- Lower end fitting of a model buggy's shock absorber; it joins the shaft to the suspension arm.
- Datum: centre of the pivot ball; x along the pivot screw, z up the shaft.
- Pivot ball: acetal, 4.2 mm diameter, with 3.5 mm necks, 4.4 mm long overall. It must be held for assembly, and swing and tilt a little.
- On some arms the eye works in a slot 4.4 mm wide whose nearest end wall is 4.3 mm from the pivot.
- Shaft: 2 mm steel, M2 thread 4.8 mm long, its tip at z = 4.5.
- Spring cup: rests on the fitting at z = 8.5 and centres on it with a 4.2 mm recess, 1 mm deep.
- Load: 68 N push at full bump; light pull when the wheel hangs.
- Mud and water.
- 80,000 a year.

The ball has to snap in and stay, so the eye must stretch a little. Unfilled PA6 does that, and it also lets the moulding be stripped off a ball-shaped core.

The ring is 6.4 mm across and 2.4 mm thick, so it has 1 mm on each side in the slot. Its seat is 4.36 mm in diameter, 0.16 mm more than the ball, and the mouths are 3.9 mm: the ball passes with 0.3 mm of squeeze, and its necks keep 0.2 mm all round for tilting.

A 4 mm stem rises to z = 8.5, where its end carries the spring cup. It is tapped M2 for 4 mm. The shaft's thread is longer than that, so the shaft is screwed in until it jams at the end of the eye's thread, which is the only lock.

Round the thread the stem has about 9.4 mm², so 68 N gives 7 MPa.

The part in FreeCAD (millimetres):

```python
"""Shock eye."""

import math

import FreeCAD as App
import Part
from FreeCAD import Vector

DRAFT = 1
SHAFT_D = 2
EYE_STEM = 8.5
EYE_THREAD = 4
PITCH = {2: 0.4, 2.5: 0.45, 3: 0.5, 7: 0.5, 9: 0.5}

X = Vector(1, 0, 0)
ORIGIN = Vector(0, 0, 0)

# Eye, drafted both ways from the parting plane
side_r = 6.4 / 2 - 1.2 * math.tan(math.radians(DRAFT))
eye = Part.makeCone(6.4 / 2, side_r, 1.2, ORIGIN, X).fuse(
    Part.makeCone(6.4 / 2, side_r, 1.2, ORIGIN, -X)
)

stem = Part.makeCylinder(4 / 2, EYE_STEM - 2.6, Vector(0, 0, 2.6))

# Ball socket and the bore through it
socket = Part.makeSphere(2.18, ORIGIN, X)
bore = Part.makeCylinder(3.9 / 2, 4, Vector(-2, 0, 0), X)

# M2 thread for the shaft, to be cut: drawn at its outside diameter, then its deeper core hole
thread = Part.makeCylinder(SHAFT_D / 2, EYE_THREAD, Vector(0, 0, EYE_STEM - EYE_THREAD))
core_depth = EYE_THREAD + 2 * PITCH[SHAFT_D]
core = Part.makeCylinder(
    (SHAFT_D - PITCH[SHAFT_D]) / 2, core_depth, Vector(0, 0, EYE_STEM - core_depth)
)

result = eye.fuse(stem).cut(socket).cut(bore).cut(thread).cut(core).removeSplitter()
Part.show(result)
```
